Design the hinge pin for a quadcopter's folding arm. Measure from the pin's middle.

Two aluminium cheeks have their inner faces at ±16.25 mm. They are 4.5 mm thick, with reamed 4.5 mm holes. The pin must hold them at exactly that distance, because two elastic washers between arm and cheeks depend on it for their squeeze. An M3 x 6 button screw on each side holds the cheek on; it should carry no shear.

The arm turns on the pin with a nylon barrel, 29.3 mm wide and bored 6.0 mm. It swings through 90 degrees by hand, a few times a day. Full thrust loads the barrel with 355 N, shared evenly by the cheeks. The frame is used in rain and on wet grass and gets no lubrication. We build 4,000 arms a year.

One piece has to be bearing, distance piece and shear pin. I turn it from 303 stainless bar, which needs no coating in the wet, and grind the body for the nylon to run on.

The body is 5.94 mm in diameter, 0.06 under the bore, and 32.5 mm long between its shoulders, which set the cheeks' distance. Spigots of 4.47 mm enter the reamed holes and take the shear. They are 4.2 mm long, 0.3 short of the cheek's outer face, so the screw pulls the cheek against the shoulder.

The M3 threads are 7 mm deep and pass the shoulder, so the spigot is the thin section: 178 N on 8.6 mm² is 21 MPa. In the middle, the spread load bends the body to about 100 MPa. A 2.5 mm hole runs right through. Both ends are alike, so one program cuts both.

The part in CadQuery (millimetres):

```python
"""Pivot pin. Its shoulders set the gap between two cheeks; z = 0 in its middle. It is drilled through and tapped at both ends."""

import cadquery as cq

THREAD_DEPTH = 7
PIN_D, PIN_PLAY, PIN_EDGE, PIVOT_SCREW_D, PIVOT_PITCH = 6, 0.06, 0.2, 3, 0.5
SPIGOT_D, SPIGOT_PLAY, SPIGOT_LENGTH, SPIGOT_EDGE = 4.5, 0.03, 4.2, 0.3  # each end of the pin lies in a reamed hole of a cheek
CHEEK_V = 18.5
CHEEK_T = 4.5
CHEEK_IN = CHEEK_V - CHEEK_T / 2


def closed_across_y(half):
    """A closed outline from its half on +y."""
    return [*half, *[(x, -y) for x, y in reversed(half) if y]]


body, spigot, core, end = (PIN_D - PIN_PLAY) / 2, (SPIGOT_D - SPIGOT_PLAY) / 2, (PIVOT_SCREW_D - PIVOT_PITCH) / 2, CHEEK_IN + SPIGOT_LENGTH
half = [(body, CHEEK_IN - PIN_EDGE), (body - PIN_EDGE, CHEEK_IN), (spigot, CHEEK_IN), (spigot, end - SPIGOT_EDGE), (spigot - SPIGOT_EDGE, end),
        (PIVOT_SCREW_D / 2, end), (PIVOT_SCREW_D / 2, end - THREAD_DEPTH), (core, end - THREAD_DEPTH)]
pin = cq.Workplane("XZ").polyline(closed_across_y(half)).close().revolve(360, (0, 0), (0, 1))

result = pin
```
